A welding robot carries its wire spool beside the turret, and this piece holds the spool up.

Datum is the centre of a machined pad on the turret's side, with four M8 threads at ±20 mm across and ±24 mm up. The spool's spindle sits 54 mm to the rear and 356 mm above that. It has three M8 threads in a vertical row, 30 mm apart, and clamps an arm with an 84 mm round seat against our piece. Two ribs, 6 mm thick, will be welded to the back of the piece, 54 mm to either side of the spindle, from 42 mm below it to 58 mm above.

Spool, spindle and cover weigh 17 kg, centred 80 mm out from the piece. The turret spins at up to 200°/s, with the spool 0.29 m from its axis. People will lean on it. 400 a year.

Weight and spin both bend the post outward. The weight brings 17 × 9.81 × 0.08 = 13 N m. Spinning adds 17 × 3.49² × 0.29 = 60 N, which is 20 N m at the upper pad screws, 332 mm below the spindle.

A flat plate is enough. I use 8 mm S355 with a stem 76 mm wide. Across the two screw holes 58 mm remain, so the stress is 33,000 / (58 × 8² / 6) = 53 MPa. The rest is margin for people leaning on it.

The head widens to 152 mm, so both ribs land on it and the arm's round seat is fully backed. A 20 mm radius joins head and stem, where a sharp corner would start a crack.

The laser cuts outline and all seven 9 mm holes in one go. The edges are then broken on the mill.

CAD program (build123d, mm):

```python
"""Spool post. x runs forward from the turret's axis and y up from under the robot's foot, so the pad's centre is at (-18, 282). The spool's side is z = 0, the pad's side z = 8."""

import math
from build123d import *

def grid(xs, ys):
    return [(x, y) for x in xs for y in ys]


def tangents(circles, grow=0):
    """An outline is a band laid anticlockwise round circles (x, y, r); r < 0 is a hollow corner. Gives each straight run: start, end, outward angle."""
    runs = []
    for (ax, ay, ar), (bx, by, br) in zip(circles, circles[1:] + circles[:1]):
        out = math.atan2(by - ay, bx - ax) - math.acos((ar - br) / math.hypot(bx - ax, by - ay))
        nx, ny = math.cos(out), math.sin(out)
        runs.append(((ax + (ar + grow) * nx, ay + (ar + grow) * ny), (bx + (br + grow) * nx, by + (br + grow) * ny), out))
    return runs


CLEAR = {3: 3.4, 4: 4.5, 5: 5.5, 6: 6.6, 8: 9, 10: 11, 12: 13.5, 16: 18}
POST_X = -18
POST_Z = 282
POST_SCREWS = grid((-20, 20), (-24, 24))
SPOOL = (-72, 638)
POST_T = 8
POST = [(-46, 248, 10), (10, 248, 10), (10, 702, 10), (-122, 702, 10), (-122, 598, 10), (-76, 568, -20)]
SPOOL_SCREWS = grid((0,), (-30, 0, 30))
POST_HUB_SCREWS = [(SPOOL[0] + x, SPOOL[1] + z) for x, z in SPOOL_SCREWS]


def outline(circles, grow=0):
    """The face inside a band round the circles."""
    if len(circles) == 1:
        (x, y, r), = circles
        return Face(Wire([Edge.make_circle(r + grow, Plane((x, y, 0)))]))
    runs, edges = tangents(circles, grow), []
    for (x, y, r), (_, start, before), (end, onward, after) in zip(circles, runs[-1:] + runs, runs):
        middle = before + ((after - before) % math.tau - math.tau * (r < 0)) / 2
        edges += [Edge.make_three_point_arc(start, (x + (r + grow) * math.cos(middle), y + (r + grow) * math.sin(middle)), end), Edge.make_line(end, onward)]
    return Face(Wire(edges))


def post_holes():
    return [(POST_X + x, POST_Z + z) for x, z in POST_SCREWS] + POST_HUB_SCREWS


with BuildPart() as post:
    with BuildSketch():
        add(outline(POST))
        with Locations(*post_holes()):
            Circle(CLEAR[8] / 2, mode=Mode.SUBTRACT)
    extrude(amount=POST_T)

result = post.part
```
